Datum: the front face of a small can motor, Z along its shaft.
- First gear of a toy's drive, on a plain round steel shaft, 2 mm across, that ends at Z 6. No flat, no knurl.
- Drives a PA6 wheel: 28 teeth, module 0.5, 20 degrees, profile shift -0.3, centre distance 9 mm, teeth from Z 1.9 to 4.4.
- Speed up to 8,400 rpm, both directions.
- Torque 0.8 mN m from the motor; 2.3 mN m when the toy is twisted by hand.
- Ratio 3.5 to 1.
- Room: radius 4.1 mm round the shaft, apart from the mating wheel; the motor's nose ends at Z 1.6.
- Indoors, lightly greased.
- 200,000 a year.

A ratio of 3.5 against 28 teeth means 8 teeth, and so few would be badly undercut. The profile is shifted out by 0.3, matching the wheel's -0.3, which keeps the 9 mm centre distance and thickens the roots.

It is moulded in acetal, which runs well on PA6. The bore is 1.96 mm, so it is stretched by 0.04 mm, or 2%, over the shaft. Between bore and tooth roots only 0.5 mm of plastic remains, and a weld line there would split. So the outer end is closed, 0.9 mm thick, and the melt enters at its middle and flows down evenly all round.

The closed end also stops the pinion on the shaft's tip, which sets its position without a gauge. The body is 5.1 mm long, more than the 2.5 mm of mesh needs, to grip the shaft over about 3.7 mm after the lead-ins. Holding 2.3 mN m takes 2.3 N of friction at the bore.

The part in CadQuery (millimetres):

```python
"""Pinion. The motor's front face, the brief's Z 0, lies at Z 9 here."""

import math
import cadquery as cq

MODULE, PRESSURE_ANGLE, SHIFT, TOOTH_THINNING = 0.5, 20, 0.3, 0.04
PINION_ADDENDUM, WHEEL_ADDENDUM, DEDENDUM = 0.95, 1.15, 1.35  # long teeth stay in mesh when the bores' play is taken up
STAGES = ((8, 28), (10, 32), (10, 36))
LAYERS = ((10.9, 13.4), (13.9, 16.4), (16.9, 19.9))
MOTOR_FACE = 9
MOTOR_SHAFT_D = 2
MOTOR_SHAFT_L = 6
PINION_PRESS, PINION_END = 0.04, 0.9


def polar(radius, angle):
    return radius * math.cos(math.radians(angle)), radius * math.sin(math.radians(angle))


def teeth(count, z):
    """Involute outline at height z with a tooth on +X; pinions are shifted out and wheels in."""
    shift, addendum = (SHIFT, PINION_ADDENDUM) if count < 17 else (-SHIFT, WHEEL_ADDENDUM)
    angle, pitch = math.radians(PRESSURE_ANGLE), MODULE * count / 2
    base, tip, root = pitch * math.cos(angle), pitch + MODULE * (addendum + shift), pitch - MODULE * (DEDENDUM - shift)
    involute = lambda a: math.tan(a) - a
    at_pitch = (math.pi / 2 + 2 * shift * math.tan(angle) - TOOTH_THINNING / MODULE) / count
    half = lambda r: math.degrees(at_pitch + involute(angle) - involute(math.acos(min(base / r, 1))))
    start, heel = max(base, root + 0.15), root + 0.1
    middle = (start + tip) / 2
    outline = cq.Workplane("XY", origin=(0, 0, z)).moveTo(*polar(heel, -half(start)))
    for k in range(count):
        turn = 360 * k / count
        outline = (
            outline.lineTo(*polar(start, turn - half(start)))
            .threePointArc(polar(middle, turn - half(middle)), polar(tip, turn - half(tip)))
            .lineTo(*polar(tip, turn + half(tip)))
            .threePointArc(polar(middle, turn + half(middle)), polar(start, turn + half(start)))
            .lineTo(*polar(heel, turn + half(start)))
            .threePointArc(polar(root, turn + 180 / count), polar(heel, turn + 360 / count - half(start)))
        )
    return outline.close()


def bore(d, z0, z1, lead=0.25):
    """A plain bore with a lead-in at z0."""
    return (
        cq.Workplane("XZ")
        .polyline([(0, z0), (d / 2 + lead, z0), (d / 2, z0 + lead), (d / 2, z1), (0, z1)])
        .close()
        .revolve(360, (0, 0, 0), (0, 1, 0))
    )


PINION_Z = (LAYERS[0][0] - 0.1, MOTOR_FACE + MOTOR_SHAFT_L + PINION_END)


def make_pinion():
    """Closed at its outer end, which stops it on the motor's plain shaft and lets the mould fill it from the middle, without a weld line."""
    return (
        teeth(STAGES[0][0], PINION_Z[0])
        .extrude(PINION_Z[1] - PINION_Z[0])
        .cut(bore(MOTOR_SHAFT_D - PINION_PRESS, PINION_Z[0], PINION_Z[1] - PINION_END, 0.15))
    )


result = make_pinion()
```
